- One of three small cranks that carry a shaking stage and keep it from twisting while it circles at 1.0 mm radius, up to 2,000 rpm.
- z = 0 is the top face of two stacked 626 bearings in the chassis (bore 6, each 6 wide). Below them is a clear space 14 across and 5 deep.
- A third 626 sits in the stage, its axis 1.0 off the first and its lower face at z 5.05.
- On each bearing the inner ring ends at 10.2 across and the outer ring begins at 10.7.
- Load: 6 to 48 N downward, varying once a turn. At rest, a thumb that shuts a tube's cap at a corner of the stage makes it up to 109 N down or 8 N up. In transport the stage may also pull upward, and nothing may come apart.
- The bearings must go on by hand, and the crank must be held still while its top fixing is tightened.
- 4,500 a year.

Two bearings only 5 mm apart, on axes 1 mm apart, leave room for little more than a disc with a pin on each side. The disc is 12 across, enough to cover both 9 mm shoulders. At 12 it would rub the outer rings, so the shoulders hold it 0.5 clear of each bearing and touch inner rings only.

Both pins are 5.99, a slip fit, so the bearings slide on. The lower journal runs through its two bearings to a groove for a retaining clip. The upper pin is 5.8 long, 0.2 short of its bearing, so a washer under an M3 screw clamps the inner ring. The stage is thus held both ways.

A 2.5 mm cross hole in the disc takes a pin to stop the crank turning while that screw is tightened.

It is turned from free-cutting steel bar. The upper pin is cut in jaws bored 1 mm off centre, so all three in a set share the same throw.

The model, in OpenSCAD:

```openscad
// Idler.

$fn = 96;

THROW = 1;
IDLER_BEARING = [6, 19, 6];
CHASSIS_TOP = 88;
CARRIER_Z = 93;
IDLER_WEB = 12;
IDLER_SHOULDER = 9;
CLIP_GROOVE = [4, 0.75];
IDLER_STEP = 0.5;
TOMMY_HOLE = [2.5, 4];  // a pin in the hole holds the idler while its screw is tightened
LEAD_IN = 0.5;
SLIP = 0.01;
END_PLAY = 0.05;
FLOAT_Z = CARRIER_Z + END_PLAY;
eps = 0.01;

module turned(points) {
    rotate_extrude() polygon(points);
}

// A blind hole down from z = 0 with the drill's point, tapped at its mouth.
module drilling(d, depth, tap = 0, tap_depth = 0) {
    mouth = tap > 0
        ? [[tap / 2, eps], [tap / 2, -tap_depth], [d / 2, -tap_depth]]
        : [[d / 2, eps]];
    turned(concat([[0, eps]], mouth, [[d / 2, -depth], [0, -depth - 0.3 * d]]));
}

// A crank pin above its shoulder, 0.2 short of its bearing's face.
function pin_outline(d, length) = [
    [d / 2, 0],
    [d / 2, length - 0.2 - LEAD_IN],
    [d / 2 - LEAD_IN, length - 0.2],
    [0, length - 0.2]
];

bore = IDLER_BEARING[0];
w = IDLER_BEARING[2];
r = (bore - SLIP) / 2;
top = FLOAT_Z - CHASSIS_TOP;
groove = -2 * w - CLIP_GROOVE[1];
end = -2 * w - 2.5;

difference() {
    union() {
        turned([
            [0, end], [r - 0.3, end], [r, end + 0.3], [r, groove],
            [CLIP_GROOVE[0] / 2, groove], [CLIP_GROOVE[0] / 2, -2 * w],
            [r, -2 * w], [r, 0],
            [IDLER_SHOULDER / 2, 0], [IDLER_SHOULDER / 2, IDLER_STEP],
            [IDLER_WEB / 2, IDLER_STEP], [IDLER_WEB / 2, top - IDLER_STEP],
            [0, top - IDLER_STEP]
        ]);
        translate([0, -THROW, top])
            turned(concat(
                [[0, -IDLER_STEP - eps], [IDLER_SHOULDER / 2, -IDLER_STEP - eps], [IDLER_SHOULDER / 2, 0]],
                pin_outline(bore - SLIP, w)
            ));
    }
    translate([0, -THROW, top + w - 0.2])
        drilling(2.5, 8.5, 3, 7);
    translate([0, IDLER_WEB / 2, top / 2])
        rotate([-90, 0, 0])
            drilling(TOMMY_HOLE[0], TOMMY_HOLE[1]);
}
```
